- Passes a finger's push to a small switch in a fuse monitor, and shows "up" or "down". Both directions are needed in each unit: 40,000 pieces a year.
- Depths are measured back from the housing's front face, positions from the key's centre.
- The housing wall is 2.5 mm thick, with an opening 9.6 mm square.
- The switch's round plunger is 3.5 mm across, and its tip lies 2.1 mm deep. The switch body, 6 mm square, starts at 4.6 mm. Travel is 0.25 mm.
- The next key's centre is 11 mm away, above or below.
- A clear film is glued over the front afterwards; the key is seen and pressed through it.
- The key goes on its switch before the housing is lowered over it, and must not fall out before the film is on.
- The switch circuit is tied to 690 V mains. Air is at 35 °C.

One moulding serves both directions: turned half round, the up arrow points down. I make it in PC-ABS V0, which insulates and resists flame beside a mains-tied circuit.

The cap is 9 mm square, 0.3 mm clear of the opening on each side, and its face lies 0.1 mm below the housing's so that it does not lift the film. The arrow is a triangle 6 mm wide and 5 mm high, sunk 0.5 mm, so nothing stands up against the film either.

The key sits loose on the plunger in a 3.8 mm blind hole, 1.8 mm deep. A flange 10.6 mm square and 1 mm thick catches behind the wall after 0.4 mm, long before the key could leave the plunger. With keys 11 mm apart, that flange leaves 0.4 mm to the next one. Its underside stands 0.7 mm off the switch body, so the 0.25 mm stroke ends in the switch and not on its case.

The shape opens along one line, so the mould needs no slides; the gate is at the flange, out of sight.

The model, in FreeCAD:

```python
"""Arrow key. x and y start at the key's centre; z runs forward, and the housing's front face lies at z = 172.7 (MONITOR_Z)."""

import math

import FreeCAD as App
import Part
from FreeCAD import Vector

DEPTH = 192.7
WALL = 2.5
DRAFT = 0.5
FIN_Z = -20
MONITOR_Z = DEPTH + FIN_Z
KEY = 9
SWITCH_H = 3.5
PLUNGER = 3.5
PLUNGER_H = 6
FLANGE_Z = MONITOR_Z - WALL - 0.4
BOARD_Z = 163
BOARD_T = 1.6
SWITCH_Z = BOARD_Z + BOARD_T


def make_enter_key():  # lies loose on its switch's plunger, kept in by its flange
    foot = SWITCH_Z + SWITCH_H + 0.7
    half = KEY / 2 + 0.8
    flange = Part.makeBox(2 * half, 2 * half, FLANGE_Z - foot, Vector(-half, -half, foot))

    # the wedge narrows along y, so it is stood up along z
    height = MONITOR_Z - 0.1 - FLANGE_Z
    base = KEY / 2
    top = base - height * math.tan(math.radians(DRAFT))
    cap = Part.makeWedge(-base, 0, -base, -top, -top, base, height, base, top, top)
    cap.rotate(Vector(0, 0, 0), Vector(1, 0, 0), 90)
    cap.translate(Vector(0, 0, FLANGE_Z))

    bore = Part.makeCylinder((PLUNGER + 0.3) / 2, SWITCH_Z + PLUNGER_H - foot, Vector(0, 0, foot))
    return flange.fuse(cap).removeSplitter().cut(bore)


key = make_enter_key()
face_z = MONITOR_Z - 0.1
points = [(-3, -2.2), (3, -2.2), (0, 2.8), (-3, -2.2)]
outline = Part.makePolygon([Vector(x, y, face_z) for x, y in points])
arrow = Part.Face(outline).extrude(Vector(0, 0, -0.5))

result = key.cut(arrow)
Part.show(result)
```
